Each side of a telescope fork has an upright plate that carries the elevation bearings. 40 a year, outdoors. Origin on the elevation axis, y up, seen from outside.

- Stands at y = -306 on a foot plate 532 mm wide: M10 screws from below at x = 0 and ±90, 8 mm dowels at ±205.
- Bearing cartridge: 215 mm pilot, 30 mm long, flange outside; eight M6 at radius 120, from 22.5°.
- Outer shell: M6 screws from the inside, eleven at radius 253.5 every 30° except 270°, and at (±216, -191), (±178, -229), (±178, -292), (±254, -292); dowels at (±216, -256).
- Stop blocks outside: four M10 each, radii 184 and 216, ±5° about -30° and 210°, or about -20° and 120°.
- Motor connector: M4 at (-70 ±14, -255).
- Loads: 2.5 kN on the bearing; 12 kN along a stop block, at radius 200, 32 mm off the plate.
- Both sides use the same part.

I mill it from 30 mm 6061 plate, on both sides, and anodise it. The thickness comes from two neighbours: the cartridge's pilot is 30 mm long, and the M10 foot screws enter the plate's edge, where 30 mm leaves 10 mm of metal on either side.

The outline is a disc of 266 mm radius that narrows to a waist and widens again to the full 532 mm foot. The shell's screws are counterbored from the inner face, so nothing stands out toward the payload.

A stop blow tips its block with 12 kN x 32 mm = 384 N m. Over a screw pitch of about 35 mm that is 5.5 kN on each of two M10 screws, so I make their threads 20 mm deep, still blind. The two ranges share one pair of holes at -25°, which leaves 14 threads for four positions. Every plate gets them all and fits either side. A ring of M6 accessory holes and two 8 mm alignment holes complete it.

CAD program (CadQuery, mm):

```python
"""Face plate. The housing's inner plate, which carries the bearings; z runs outward along the axis."""

from math import cos, radians, sin
import cadquery as cq

AXIS_Z = 1168
TABLE_RANGE, TELESCOPE_RANGE = (0, 180), (10, 90)  # of the elevation
MOTOR_PLUG_PITCH = 28
EL_PLUG_AT = (-70, -255)
FOOT_Z = 812
FOOT_T = 50
HOUSING_R, WAIST, SHOULDER_Y, WAIST_R, HOUSING_EDGE = 266, (211, -162), -256, 30, 3
HOUSING_FOOT = FOOT_Z + FOOT_T - AXIS_Z
INNER_X = 490
SEAM_X = 520
INNER_T = SEAM_X - INNER_X
RIM_R = 253.5
MID_R = 158
DOWEL_R = 140
LOWER_BOLTS = ((216, -191), (178, -229), (178, -292), (254, -292))
INNER_FEET = (0, 90)
FOOT_DOWEL_Y = 205
CARTRIDGE_D = 215
CARTRIDGE_BOLT_R = 120
STOP_BOLT_R = (184, 216)
STOP_BOLT_ANGLE = 5
STOP_LEAD, OVERRUN = 28, 2  # degrees from a block to the striker as this meets the damper, and from there to the range's end
PITCH = {4: 0.7, 6: 1, 10: 1.5}
BOTH = (1, -1)


def tapped(part, face, points, d, depth):
    """Cuts blind threads, with the drilled hole under each."""
    core = round(d - PITCH[d] + 0.01, 1)
    return part.copyWorkplane(face).pushPoints(points).cboreHole(core, d, depth, depth + 2.5 * PITCH[d])


def reamed(part, face, points, d, depth):
    """Cuts blind dowel holes."""
    return part.copyWorkplane(face).pushPoints(points).hole(d, depth + 1.5)


def polar(r, angle):
    return (r * cos(radians(angle)), r * sin(radians(angle)))


def circle_of(r, count, start=0, skip=()):
    return [polar(r, a) for k in range(count) if (a := start + 360 * k / count) not in skip]


def mirrored(points):
    """An outline from its right half."""
    return [*points, *((-x, y) for x, y in reversed(points))]


def motor_plug_bolts(about=(0, 0)):
    return [(about[0] + i * MOTOR_PLUG_PITCH / 2, about[1]) for i in BOTH]


def stop_angles(travel):
    """Where the two stop blocks stand for a range of the elevation."""
    return travel[0] - OVERRUN - STOP_LEAD, travel[1] + OVERRUN + STOP_LEAD


def stop_bolts(*blocks):
    return [polar(r, a) for a in sorted({block + j * STOP_BOLT_ANGLE for block in blocks for j in BOTH}) for r in STOP_BOLT_R]


def rim_bolts():
    return [*circle_of(RIM_R, 12, skip=(270,)), *((i * x, y) for x, y in LOWER_BOLTS for i in BOTH)]


def seam_dowels():
    return [(i * LOWER_BOLTS[0][0], SHOULDER_Y) for i in BOTH]


def keyhole():
    """Outline of a housing about the elevation axis."""
    base = mirrored([(HOUSING_R, HOUSING_FOOT), (HOUSING_R, SHOULDER_Y), (WAIST[0] - 11, WAIST[1] + 19)])
    corners = cq.selectors.BoxSelector((-2 * HOUSING_R, SHOULDER_Y - 1, -1), (2 * HOUSING_R, WAIST[1] / 2, 1))
    return cq.Sketch().circle(HOUSING_R).polygon([*base, base[0]]).clean().vertices(corners).fillet(WAIST_R)


# The faces that are drilled, each seen from outside the plate
inner = cq.Workplane(cq.Plane(origin=(0, 0, 0), xDir=(-1, 0, 0), normal=(0, 0, -1)))
outer = cq.Workplane("XY", origin=(0, 0, INNER_T))
foot = cq.Workplane("XZ", origin=(0, HOUSING_FOOT, INNER_T / 2))

plate = cq.Workplane("XY").placeSketch(keyhole()).extrude(INNER_T)
# The edge that stands on the foot plate stays sharp
plate = plate.faces("<Z").edges("not <Y").fillet(HOUSING_EDGE)
plate = plate.copyWorkplane(outer).pushPoints([(0, 0)]).hole(CARTRIDGE_D)

# shell screws
plate = plate.copyWorkplane(inner).pushPoints(rim_bolts()).cboreHole(6.6, 10.5, 8)
# accessory holes
plate = plate.copyWorkplane(outer).pushPoints(circle_of(MID_R, 12)).hole(6)
# stop block screws
plate = tapped(plate, outer, stop_bolts(*stop_angles(TABLE_RANGE), *stop_angles(TELESCOPE_RANGE)), 10, 20)
# alignment holes
plate = plate.copyWorkplane(outer).pushPoints(circle_of(DOWEL_R, 2, 90)).hole(8)
# cartridge screws
plate = tapped(plate, outer, circle_of(CARTRIDGE_BOLT_R, 8, 22.5), 6, 14)
# motor plug screws
plate = tapped(plate, outer, motor_plug_bolts(EL_PLUG_AT), 4, 13)
# shell dowels
plate = reamed(plate, outer, seam_dowels(), 8, 12)
# foot screws
plate = tapped(plate, foot, [(y, 0) for y in (-INNER_FEET[1], *INNER_FEET)], 10, 23)
# foot dowels, in the face plate, so that the shell slides off with the table in place
plate = reamed(plate, foot, [(j * FOOT_DOWEL_Y, 0) for j in BOTH], 8, 10)

result = plate
```
